A heating bath needs a vessel for 4 L of water or oil at up to 160 °C. A flask 131 mm across dips halfway into it. Heights in mm from the top of the shell's rib, on the bath's upright axis.
- The rib carries the vessel: a bowed square, 288 across outside and 2 thick.
- Around the rib the shell's lip, 297 across, has its top at −11. Spills must run off outside it.
- The shell is 245 wide inside; its floor is at −190. Leave at least 45 above that floor for heater and wiring.
- A flat heater ring, 160 across with a 70 bore, is drawn up against the underside by studs, and three pillars at radius 24 hold the vessel down.
- Users lift the full bath, about 80 N, with their fingers under its edge, and pour it out.
- It must wipe clean and not rust.
- 2,000 a year.

Half the flask displaces about 0.6 L, so the pan needs 4.6 L and some freeboard. An inside width of 220 mm at the floor and 234 mm at the rim, 135 mm deep, gives about 5.4 L, which leaves about 19 mm above the liquid. It also leaves 55 mm under the pan.

One drawn piece has no seam to leak or trap dirt. It is 1 mm stainless 304, deep-drawn, then coated with PTFE so that oil wipes off. The wall slopes by about 3° and the floor corner has a radius of 25 mm, which help the draw. The floor stays flat to a radius of about 86 mm, so the heater's 80 mm lies fully on it.

The rim spreads to a bowed square 302 mm across and rests on the rib. Its skirt hangs 15 mm down and laps 3 mm below the top of the shell's lip, so spills drip outside. Fingers lift there, so the cut edge is polished round to 0.4 mm.

The model, in build123d:

```python
"""Pan. The top of the shell's rib, the brief's zero, is at z = 201 here."""

from math import cos, radians, sin, sqrt, tan
from build123d import *

RIM_Z = 202
RIM_H = 15
RIM_HALF = 151
PAN_R = (117, 110)
PAN_FLOOR = 67
PAN_T = 1
PAN_EDGE = 0.4  # the rim's cut edge is polished round, as the bath is lifted by it
HERE = Location()
CUT = Mode.SUBTRACT


def outline(points):
    """A face through points (x, y). Two more numbers: reached by an arc through them. One more: the corner's radius."""
    with BuildSketch() as sketch:
        with BuildLine():
            for a, b in zip(points[-1:] + points, points):
                if len(b) > 3:
                    ThreePointArc(a[:2], b[2:4], b[:2])
                else:
                    Line(a[:2], b[:2])
        make_face()
        for p in points:
            if len(p) % 2:
                fillet(sketch.vertices().sort_by_distance((*p[:2], 0))[0], p[-1])
    return sketch.face()


def turned(points, at=HERE, mode=Mode.ADD):
    """Revolves a section of (radius, height)."""
    add(at * Solid.revolve(Plane.XZ * outline(points), 360, Axis.Z), mode=mode)


def rod(d, start, end, at=HERE, mode=Mode.ADD, draft=0):
    """A round boss or hole, d across at its start and narrowing by the draft."""
    turned([(0, start), (d / 2, start), (d / 2 - abs(end - start) * tan(radians(draft)), end), (0, end)], at, mode)


def prism(face, start, end, at=HERE, mode=Mode.ADD, draft=0):
    """Extrudes a face from one height to another, narrowing by the draft."""
    way = (0, 0, abs(end - start))
    solid = Solid.extrude_taper(face, way, draft) if draft else Solid.extrude(face, way)
    add(at * Pos(Z=start) * (solid if end > start else solid.mirror(Plane.XY)), mode=mode)


def polar(r, angle):
    return r * cos(radians(angle)), r * sin(radians(angle))


def facing(part, way):
    """The edges of the largest flat face that looks that way."""
    return max((f for f in part.faces().filter_by(GeomType.PLANE) if f.normal_at().dot(Vector(way)) > 0.9), key=lambda f: f.area).edges()


def cushion(half, corner, r, inset=0):
    """A square with bowed sides and round corners."""
    bow = (corner ** 2 + (half - corner) ** 2) / (2 * (half - corner))
    corner = (half - bow + sqrt(2 * (bow - inset) ** 2 - (half - bow) ** 2)) / 2
    return outline([(*polar(corner * sqrt(2), a + 45), *polar(half - inset, a), r - inset) for a in (0, 90, 180, 270)])


def rim_plan(inset):
    return cushion(RIM_HALF, 120, 50, inset)


edge = PAN_EDGE

(mouth, foot), t = PAN_R, PAN_T
with BuildPart() as p:
    for inset, mode in ((0, Mode.ADD), (t, CUT)):
        with BuildPart(mode=mode) as rim:
            prism(rim_plan(inset), RIM_Z - RIM_H, RIM_Z - inset, draft=3)
            fillet(facing(rim, (0, 0, 1)), 5 - inset)
    if edge:
        fillet(p.edges().group_by(Axis.Z)[0], edge)
    rod(2 * mouth + 24, RIM_Z - t, RIM_Z, mode=CUT)
    turned([(0, PAN_FLOOR), (foot, PAN_FLOOR, 25), (mouth, RIM_Z, 9), (mouth + 12, RIM_Z),
            (mouth + 12, RIM_Z - t), (mouth + 0.95 * t, RIM_Z - t, 9 - t), (foot + 0.95 * t, PAN_FLOOR - t, 25 + t), (0, PAN_FLOOR - t)])

result = p.part
```
